A ball nut's housing is pulled up against the roof of a carriage by four M8 screws. Milling errors add up, so the gap between them differs from axis to axis. It is nominally 0.5 mm and is gauged at assembly. Please design what fills it, so that tightening does not bend the screw; steps of 0.02 mm are fine enough.

The housing is 104 x 40 mm, with 2 mm cut off along the two 40 mm edges of its top, so 100 x 40 is flat. From its middle, the M8 screws are at (±42, ±12), and two 6 mm dowels pass through at (±35, 0). The dowels locate the housing along the screw; sideways it follows the screw until it is tightened. Grease is present, and there is no movement. We build 400 axes a year.

The gap is known only at assembly, so the thickness has to be picked then. A flat shim from bought strip does this: 0.5 mm nominal, made up in 0.02 mm steps. Strip near 0.5 mm is stocked only in steps of 0.05 or 0.1 mm, so a 0.4 or 0.5 mm shim is topped up with one foil of 0.02, 0.04, 0.06 or 0.08 mm, cut to the same shape. That gives every step from 0.40 to 0.58 mm. Machining each housing to its gap would cost a set-up every time.

Stainless 304 is sold as shim stock and does not rust, so its thickness stays as gauged. The laser cuts the outline and all holes in one go, without a tool.

The shim covers the whole flat, 100 x 40 mm, with 2 mm corners, so that the screws clamp it over its full area. The M8 holes are 9 mm and leave 3.5 mm to the ends. The dowel holes are 6.4 mm. They only keep the shim in place while the carriage is lowered, and they do not locate the housing.

CAD program (CadQuery, mm):

```python
"""Housing shim."""

import cadquery as cq

CLEARANCE = {3: 3.4, 4: 4.5, 5: 5.5, 6: 6.6, 8: 9}
SLOT_PITCH = 42
PAD_X = SLOT_PITCH
HOUSING_W = 104
HOUSING_L = 40
HOUSING_CORNER = 2
SHIM_T, SHIM_DOWEL_HOLE = 0.5, 6.4  # nominal; made up from shim stock in steps of 0.02 to the gap gauged at assembly
HOUSING_SCREWS = [(i * PAD_X, j * 12) for i in (-1, 1) for j in (-1, 1)]
HOUSING_DOWELS = [(-35, 0), (35, 0)]
SHIM_W = HOUSING_W - 2 * HOUSING_CORNER

result = (
    cq.Workplane("XY")
    .box(SHIM_W, HOUSING_L, SHIM_T, centered=(True, True, False))
    .edges("|Z")
    .fillet(HOUSING_CORNER)
    .faces(">Z")
    .workplane(origin=(0, 0, SHIM_T))
    .pushPoints(HOUSING_SCREWS)
    .hole(CLEARANCE[8])
    .pushPoints(HOUSING_DOWELS)
    .hole(SHIM_DOWEL_HOLE)
)
```
